- Turns a robot's arm through 90°, from the elbow joint's output to the forearm. Peak moment 204 N m.
- Datum: the centre of the joint's output face, z = 0, with z into the part and x toward the forearm.
- Joint side: Ø114 outside, pilot Ø86 x 3, twelve M4 bolts on Ø97 that enter 6 mm, and a Ø3 dowel on that circle, 7.5° from a bolt.
- Forearm side: face at x = 64, centred at z = 46.5, looking along x. Ø83 outside, pilot Ø60 x 3, twelve M3 screws on Ø68 that enter 4.7 mm, and a Ø3 dowel on that circle, 7.5° from a screw.
- A loose coil of wires, 60 mm in mean diameter, lies inside from z = 12 to 30, and goes on into the forearm.
- Exposed to coolant mist; people may touch it.
- 400 a year.

On the inner side the two rims are only 7 mm apart in x and 5 mm in z. No bent tube turns that sharply, and a welded mitre would leave an edge where people reach. A hollow casting can do it, and at 400 a year a sand pattern with one core costs far less than a die. The alloy is A356, hardened to T6.

The outside runs through round sections from Ø114 to Ø83, with the back drawn in slightly from a quarter ellipse. The wall is 4 mm. At the forearm end, the smallest section, the peak gives 204,000 / 18,700 mm³ = 11 MPa.

The ends are solid for 12 and 10 mm, so that the blind threads have metal round them. Cored openings of Ø83 and Ø57 leave 1.5 mm a side for boring the pilots, and let the coil lie free.

Both ends are milled square to each other; then the outside is painted, with the end faces, pilots and holes masked: the pilots have only 0.09 mm of play, which a coat of paint would fill.

The part in build123d (millimetres):

```python
"""Elbow bend."""

from dataclasses import dataclass, replace
from functools import cache
from math import cos, pi, radians, sin
from build123d import *

ELBOW_OFFSET = 131.5
PITCH_OF = {2: 0.4, 2.5: 0.45, 3: 0.5, 4: 0.7, 5: 0.8, 6: 1, 8: 1.25, 10: 1.5}
HEAD = {2: 3.8, 2.5: 4.5, 3: 5.5, 4: 7, 5: 8.5, 6: 10, 8: 13, 10: 16}  # ISO 4762
HEX_WASHER = {3: (6, 0.6), 4: (8, 0.8), 5: (9, 1)}  # captive under a flange bolt's hexagon head, ISO 10673 S: diameter, thickness
LEAD = 0.5  # lead-in chamfer
PILOT_H = 3
DOWEL_D = 3
DOWEL_DEEP = 6


@dataclass(frozen=True)
class Rear:
    """Brake, encoders and boards behind a motor. Radii, from the joint's axis"""
    tube: float  # centre tube
    tube_wall: float
    stub: float  # end of the wave generator, in the rotor shaft
    seat: float  # rotor shaft in the ratchet
    steady: float  # outside of the tube's bearing
    clutch: float  # clutch plates and linings
    disc: float  # preload plate
    lever: float  # half the lever's width
    push: float  # -x of the solenoid
    ring: float  # encoder rings
    ring_bore: float  # inner edge of their magnet
    pole: float  # width of a pole on their master track
    rows: float  # from there to the nonius track
    pillars: float
    angles: tuple  # of the pillars, from the port
    lugs: tuple  # angles at which the preload plate's lugs leave its ring
    screws: float  # circle of four more screws in long lugs, or 0
    board: float
    sink: float  # half the heat bridge's width
    relief: float  # depth of the notch in it, under the motor's socket
    clip: float  # thickness of the circlip, DIN 471
    groove: float

    neck = property(lambda k: k.clutch - 0.5)  # the rotor shaft's shoulder, under the friction spring
    root = property(lambda k: k.clutch + 1)  # ratchet
    tip = property(lambda k: k.root + 5.3)
    pins = property(lambda k: k.root + 3)  # circle of the catch pins
    window = property(lambda k: k.clutch + 1.5)  # bore of the deck and the preload plate
    guides = property(lambda k: k.window + 4)  # circle of the guide pins and springs
    pivot = property(lambda k: k.push * CATCH_LIFT / (STROKE - CATCH_LIFT))  # x of the lever's pivot; its toes press at x = 0
    track = property(lambda k: POLE_PAIRS * k.pole / pi)  # the master track


ARM = Rear(tube=10, tube_wall=1.5, stub=14.5, seat=17.5, steady=13.5, clutch=21.5, disc=32, lever=30, push=32, ring=23, ring_bore=14, pole=2, rows=4,
           pillars=49, angles=(45, 135, 225, 315), lugs=(45, 135, 225, 315), screws=35, board=53, sink=17, relief=0, clip=1.5, groove=16.5)
WRIST = Rear(tube=7.5, tube_wall=1, stub=9.75, seat=12.5, steady=10.5, clutch=15.5, disc=25.5, lever=23.5, push=25.6, ring=17.5, ring_bore=9.5, pole=1.5, rows=3.6,
             pillars=34.5, angles=(45, 125, 235, 315), lugs=(20, 125, 235, 340), screws=0, board=38.5, sink=12.5, relief=2.8, clip=1.2, groove=11.95)


@dataclass(frozen=True)
class Joint:
    """One size of joint. z runs along its axis toward the cap, x along the port; radii unless named otherwise."""
    r: float  # at the seams
    barrel: float
    port: float  # x of the port's face
    face: float  # -z of the output face
    rim: float  # width of the flange's bright rim, and of the collar at a tube's end
    seam: float  # width of the seam ring
    band: float  # width of a tube's band
    crease: tuple  # z at the back and at the port
    skirt: tuple  # the cap's lower edge, likewise
    step: tuple  # the upper edge of the cap's band, likewise
    top: float  # z of the cap's top
    crown: float  # the cap's top
    cap_screws: float
    cap_pillar: float  # length of the pillars under them
    wall: float
    m: float  # thread of the three screw circles
    n: int  # screws in each
    bolts: float  # flange to the next link
    spline_bolts: float  # flange to circular spline
    gear_bolts: float  # housing to gear
    lengths: tuple  # of those three screws, and of a tube spigot's
    radial_m: float  # thread of the screws under a tube's band
    gear_phase: float
    pilot: float
    gear: float
    gear_h: float
    race: float
    mesh: float  # pitch circle
    teeth_h: float
    journal: float  # bore of the input bearings
    washer: tuple  # their wave washer: inner radius, thickness, working height, newtons
    snap: tuple  # the rear one's snap ring, type WR: radius of its groove, thickness, width
    seal: float  # outside of the shaft seal
    stator: float
    stack: float  # length of the laminations
    winding: float  # height of each end winding
    air: float  # the stator's bore
    rotor: float  # the rotor's bore
    deck_t: float
    friction: tuple  # the clutch's wave spring: thickness, free height, newtons
    rear: Rear

    flange_z = property(lambda j: j.rim + j.seam - 0.5 - j.face)  # the gear stands here
    land_z = property(lambda j: j.rim + SEAM_SEAT - j.face)  # under the washers of the flange's bolts
    end_z = property(lambda j: j.rim + j.seam - j.face)  # the housing's open end
    gear_z = property(lambda j: j.flange_z + j.gear_h)
    roller_z = property(lambda j: j.flange_z + 2 * j.m)  # the output bearing's outer ring begins here
    snap_z = property(lambda j: j.gear_z - SNAP_ROOM)  # the rear bearing ends here
    seat_z = property(lambda j: j.gear_z + COVER_T)  # the housing's shoulder
    head_z = property(lambda j: j.seat_z + j.lengths[2] - COVER_T - HAT_T - 1.5 * j.m)  # under the gear screws' heads
    stack_z = property(lambda j: j.seat_z + 1 + j.winding)
    roof_z = property(lambda j: j.stack_z + j.stack + j.winding + 1)
    deck_z = property(lambda j: j.roof_z + j.deck_t)  # the brake lies here
    web_z = property(lambda j: j.stack_z + j.stack - 2)  # inside the rotor shaft's cup
    bearing = property(lambda j: j.journal + 6)
    spigot = property(lambda j: j.bolts + HEAD[j.m] / 2 + 0.45)  # a link tube's bore
    throat = property(lambda j: j.pilot - 1.5)  # the spigot's bore
    pitch = property(lambda j: 360 / j.n)
    engaged = property(lambda j: j.lengths[0] - HEX_WASHER[j.m][1] - j.land_z - j.face)  # of the flange's bolts in the next link
    spigot_h = property(lambda j: j.lengths[3] - j.engaged)
    cuff = property(lambda j: j.rim + j.band)  # a tube's plain end
    radial_z = property(lambda j: j.rim + j.radial_m + 1.5)  # of the screws and pins in it
    room = property(lambda j: j.barrel - j.wall)
    dowel_angle = property(lambda j: j.pitch / 4)
    dowel = property(lambda j: polar(j.bolts, j.dowel_angle))
    own_pillars = property(lambda j: j.cap_screws != j.rear.pillars)  # the cap stands on the deck, not on the boards
    cap_z = property(lambda j: j.deck_z + j.cap_pillar + (0 if j.own_pillars else DRIVE_Z + BOARD_T))
    radial_l = property(lambda j: 2 * j.radial_m + 2)


MEDIUM = Joint(r=57, barrel=58.5, port=76, face=85, rim=4, seam=5.5, band=10, crease=(-54, 4), skirt=(20, 68), step=(37, 73), top=81, crown=56, cap_screws=49, cap_pillar=35,
               wall=3.5, m=4, n=12, bolts=48.5, spline_bolts=38, gear_bolts=50.5, lengths=(12, 12, 20, 20), radial_m=3, gear_phase=0, pilot=43,
               gear=54.5, gear_h=37, race=43, mesh=32, teeth_h=10, journal=15, washer=(17.5, 0.5, 2, 75), snap=(14.5, 1.5, 2.3), seal=18.5,
               stator=42.5, stack=23, winding=5.5, air=31.5, rotor=25.5, deck_t=8, friction=(0.5, 8.4, 125), rear=ARM)
SMALL = Joint(r=41.5, barrel=43, port=63.5, face=68, rim=3.5, seam=4.5, band=10, crease=(-38, 0), skirt=(10, 46), step=(22, 51), top=58, crown=41.5, cap_screws=34.5, cap_pillar=20,
              wall=3.5, m=3, n=8, bolts=34, spline_bolts=25.8, gear_bolts=36.2, lengths=(10, 12, 16, 20), radial_m=3, gear_phase=22.5, pilot=30,
              gear=39, gear_h=30, race=29, mesh=21.5, teeth_h=7, journal=10, washer=(13.2, 0.4, 1.6, 50), snap=(9.6, 1.2, 1.75), seal=13,
              stator=30, stack=10, winding=4.5, air=21.5, rotor=16.5, deck_t=6, friction=(0.35, 7.6, 60), rear=WRIST)
ROOT = replace(SMALL, n=12)  # the forearm's root, which bears the elbow's whole torque
COVER_T, HAT_T = 4, 2.5  # gear cover and the flexspline's brim
SEAM_SEAT = 1.2
STOCK = 1.5  # on the machined faces of castings
SNAP_ROOM = 2
PRELOAD_T = 2
CATCH_LIFT = 2
STROKE = 5
BOARD_T = 1.6
LOW_PILLAR = 15
HIGH_PILLAR = 10
ENCODER_Z = PRELOAD_T + LOW_PILLAR
DRIVE_Z = ENCODER_Z + BOARD_T + HIGH_PILLAR
POLE_PAIRS = 32
ELBOW_RISE, ELBOW_REACH = ELBOW_OFFSET - MEDIUM.face, 64
ELBOW_FLAT = 7  # how far the bend's back lies inside a quarter ellipse
ELBOW_WALL, ELBOW_PHASE = 4, 15


def polar(r, angle):
    return r * cos(radians(angle)), r * sin(radians(angle))


def circle_of(r, n, start=0):
    return [polar(r, start + 360 * k / n) for k in range(n)]


def rounds(r, z0, z1, at=((0, 0),), plane=Plane.XY, mode=Mode.ADD):
    """Cylinders from z0 to z1 above a plane, in the part being built."""
    with BuildSketch(plane.offset(z0)) as circles:
        with Locations(*at):
            Circle(r)
    return extrude(circles.sketch, z1 - z0, mode=mode)


def holes(d, z0, z1, at=((0, 0),), plane=Plane.XY):
    return rounds(d / 2, z0, z1, at, plane, Mode.SUBTRACT)


def tapped(m, depth, at, plane):
    """Blind threads into the face that looks along the plane's z, with the drill's run-out."""
    holes(m, -depth, 0, at, plane)
    holes(m - PITCH_OF[m], -depth - 1.5 * PITCH_OF[m], -depth, at, plane)


def port_thread(j):
    return j.engaged + 1.5 * PITCH_OF[j.m]


def port_seat(j, plane):
    """What takes an output flange or a spigot: pilot bore, screw circle and dowel hole."""
    holes(2 * j.pilot, -PILOT_H - 1, 0, plane=plane)
    with BuildPart() as lead:
        Cone(j.pilot, j.pilot + LEAD, LEAD, align=(Align.CENTER, Align.CENTER, Align.MAX))
    add(plane * lead.part, mode=Mode.SUBTRACT)
    tapped(j.m, port_thread(j), circle_of(j.bolts, j.n), plane)
    holes(DOWEL_D, -DOWEL_DEEP, 0, [j.dowel], plane)


def elbow_body(wall=0):
    """The bend from the elbow joint's output (on z = 0) to the forearm (along x); with a wall, the room in it."""
    sections = []
    for k in range(7):
        c, s = polar(1, 15 * k)
        inner = Vector(ELBOW_REACH - (ELBOW_REACH - MEDIUM.r) * c, 0, (ELBOW_RISE - SMALL.r) * s)
        outer = Vector(ELBOW_REACH - (ELBOW_REACH + MEDIUM.r) * c, 0, (ELBOW_RISE + SMALL.r) * s)
        outer += (inner - outer).normalized() * ELBOW_FLAT * (2 * s * c) ** 2
        across = inner - outer
        plane = Plane((inner + outer) / 2, x_dir=across, z_dir=across.cross(Vector(0, 1, 0)))
        sections.append(Face(Wire([Edge.make_spline([plane.from_local_coords(p) for p in circle_of(across.length / 2 - wall, 36)], periodic=True)])))
    with BuildPart() as body:
        loft(sections)
    return body.part


ELBOW_SEAT = Plane((0, 0, 0), x_dir=(*polar(1, -ELBOW_PHASE), 0), z_dir=(0, 0, -1))
ELBOW_PORT = Plane((ELBOW_REACH, 0, ELBOW_RISE), x_dir=(0, 0, 1), z_dir=(1, 0, 0))


@cache
def elbow_room():
    with BuildPart() as room:
        add(elbow_body(ELBOW_WALL))
        split(bisect_by=ELBOW_SEAT.offset(-12), keep=Keep.BOTTOM)
        split(bisect_by=ELBOW_PORT.offset(-10), keep=Keep.BOTTOM)
        rounds(MEDIUM.pilot - STOCK, -14, 0, plane=ELBOW_SEAT)
        rounds(SMALL.pilot - STOCK, -14, 0, plane=ELBOW_PORT)
    return room.part


with BuildPart() as elbow:
    add(elbow_body())
    add(elbow_room(), mode=Mode.SUBTRACT)
    port_seat(MEDIUM, ELBOW_SEAT)
    port_seat(ROOT, ELBOW_PORT)

result = elbow.part
```
